A sheet lifter peels up a sheet's edge with two hinged arms, one at each side, each drawn by its own air cylinder. The cylinders never move quite alike. This part links the arms so that they swing together.

- It spans between the inner plates of the two arms, 8 mm steel, whose facing sides are 441 mm apart.
- It meets them 130 mm ahead of the hinge axis and 18 mm above it. Each plate offers at least 32 mm of metal around that point.
- Worst case: one cylinder pulls alone at the top of the travel, with 133 N m about the hinge.
- The suction bar hangs 215 mm ahead of the hinge. Its two pivots, 480 mm apart, should stay within 5 mm of each other in height.
- The arms are welded in a jig and then coated.
- 60 a year.

What matters is stiffness in twist, and a round tube gives the most of it for its weight. I use S235 tube, 30 x 3 mm, sawn square to 441 mm and welded at both ends to the arms' inner plates.

Suppose the tube passed on the whole 133 N m by twist alone. It would turn 133,000 × 441/(80,000 × 46,950) = 0.016 rad, or 0.9°. At the suction bar's pivots that is 3.4 mm, inside the 5 mm allowed. In fact it gives less, because the tube sits away from the hinge and has to bend as well.

A diameter of 30 mm leaves 17 mm of plate around it for the weld. Both ends are closed by the arms, so a 6 mm hole in the wall lets hot air out during welding.

The part in FreeCAD (millimetres):

```python
"""Hook tie. The origin is the tube's middle, 130 mm ahead of the hinge axis and 18 mm above it.

Z runs along the tube, which lies level between the arms; -Y, the side with the vent, faces down when the arms are lowered.
"""

import FreeCAD as App
import Part
from FreeCAD import Vector

BEAM_Y = 240
TUBE_WALL = 3
VENT_D = 6
CHEEK_T = 8
HOOK_GAP = 23
HOOK_TIE_D = 30
HOOK_TIE_L = 2 * (BEAM_Y - CHEEK_T) - HOOK_GAP

base = Vector(0, 0, -HOOK_TIE_L / 2)
tie = Part.makeCylinder(HOOK_TIE_D / 2, HOOK_TIE_L, base)
tie = tie.cut(Part.makeCylinder(HOOK_TIE_D / 2 - TUBE_WALL, HOOK_TIE_L, base))
tie = tie.cut(Part.makeCylinder(VENT_D / 2, HOOK_TIE_D, Vector(0, 0, 0), Vector(0, -1, 0)))  # weld vent

result = tie
Part.show(result)
```
